A robot's elbow housing is open at the back, so that a motor and the harness can be reached. The opening needs a lid that keeps coolant out to IP67.

The joint face is flat and egg-shaped, 232 mm long up the slope and 233 mm at its widest, below the middle. From its centre, with x up the slope, there are eight M5 threads at (104, ±42), (45, ±93), (-45, ±107) and (-101, ±72) mm. A 1 mm nitrile gasket, 16 mm wide, lies on the face.

Inside, cables rise up to 30 mm above the joint, within 45 mm of the centre along the slope and 65 mm across. Outside, the elbow swings between two cheeks 266 mm apart, and the upper arm passes behind: stay within 55 mm of the joint. The lid comes off for service. Yearly need: 1,000.

The cables need a domed lid, and the swinging elbow wants it to fall away on all sides. Such a shape draws straight out of a mould. At 1,000 a year a simple gravity die pays, and A356 fills it well. The joint face is then milled, the holes drilled and the lid painted.

The crown is 46 mm high, inside the 55 mm allowed. The roof is 4 mm thick, so the cables keep 42 mm under its middle. At the joint the wall is 7 mm, and a boss stands round each screw to press the gasket there. The curved wall stiffens the rim between screws; the widest gap, 144 mm at the lower end, is the place to watch in the leak test.

The screw heads lie in recesses open to the rim, on seats 4.5 mm above the joint, so nothing stands out to catch. The recesses are 10.5 mm wide at the seat and widen by 1 mm in every 10 mm of height, as draft for the die.

The part in CadQuery (millimetres):

```python
"""Elbow rear cover."""

import math
import cadquery as cq

CLEAR = {3: 3.4, 4: 4.5, 5: 5.5, 6: 6.6, 8: 9, 10: 11, 12: 13.5, 16: 18}


def polar(radius, angle, x=0, y=0):
    return x + radius * math.cos(math.radians(angle)), y + radius * math.sin(math.radians(angle))


def oval(x0, x1, half, n, lean=(0, 0), z=0):
    """A full oval from x0 to x1, 2 * half wide in the middle, at height z. It has a fullness n (2 an ellipse, 6 nearly square) and flanks that lean."""
    mid, edges = (x0 + x1) / 2, []
    for reach, side, slope in zip((x1 - mid, x0 - mid), (-1, 1), lean):
        turns = [k * math.pi / 400 for k in range(401)]
        rise = [math.sin(t) ** (2 / n) if 0 < k < 400 else 0 for k, t in enumerate(turns)]
        fine = [
            cq.Vector(mid + reach * r, side * (half - slope * abs(reach) * r) * math.copysign(abs(math.cos(t)) ** (2 / n), math.cos(t)), z)
            for t, r in zip(turns, rise)
        ]
        run = [0]
        for a, b in zip(fine, fine[1:]):
            run.append(run[-1] + (b - a).Length)
        points = [fine[0]]
        for k in range(1, 14):
            s = run[-1] * k / 14
            i = max(j for j, length in enumerate(run) if length <= s)
            points.append(fine[i] + (fine[i + 1] - fine[i]) * ((s - run[i]) / (run[i + 1] - run[i])))
        points.append(fine[-1])
        ways = [cq.Vector(way * reach, -side * slope * abs(reach), 0).normalized() * (run[-1] / 14) for way in (1, -1)]
        edges.append(cq.Edge.makeSpline(points, tangents=ways, parameters=list(range(15)), scale=False))
    return cq.Wire.assembleEdges(edges)


HATCH_HALF, HATCH_WIDTH, HATCH_LEAN = 116, 110, 0.16
HATCH_CROWN = ((0, 0, 0), (9, 3, 2), (24, 22, 9), (38, 52, 22), (46, 82, 40))  # height, inset along the slope, inset across


def hatch_outline(height, along, across):
    return oval(along - HATCH_HALF, HATCH_HALF - along, HATCH_WIDTH - across, 3.6, lean=(HATCH_LEAN, -HATCH_LEAN), z=height)


def hatch_loft(crown):
    return cq.Workplane(obj=cq.Solid.makeLoft([hatch_outline(*section) for section in crown]))


HATCH_SCREWS = [(x, side * y) for side in (1, -1) for x, y in ((104, 42), (45, 93), (-45, 107), (-101, 72))]
HATCH_SEAT = 4.5


def cut_tongues(body, bottom, width, top_width, length=20, top=50):
    """Cuts from each screw a widening tongue that runs out to the rim."""
    for x, y in HATCH_SCREWS:
        angle = math.degrees(math.atan2(y ** 3, x ** 3))
        tongue = (
            cq.Workplane("XY", origin=(*polar(length / 2, angle, x, y), bottom))
            .slot2D(length + width, width, angle)
            .workplane(offset=top - bottom)
            .slot2D(length + top_width, top_width, angle)
            .loft(ruled=True)
        )
        body = body.cut(tongue)
    return body


hatch_outside = cut_tongues(hatch_loft(HATCH_CROWN), HATCH_SEAT, 10.5, 15)

hatch_room = cut_tongues(
    hatch_loft([(h - lower, along + by, across + by) for (h, along, across), lower, by in zip(HATCH_CROWN, (0, 1, 3, 4, 4), (7, 6, 4, 2, 1))]),
    0, 18, 23,
)

hatch_holes = cq.Workplane("XY").pushPoints(HATCH_SCREWS).circle(CLEAR[5] / 2).extrude(HATCH_SEAT)

result = hatch_outside.cut(hatch_room).cut(hatch_holes)
```
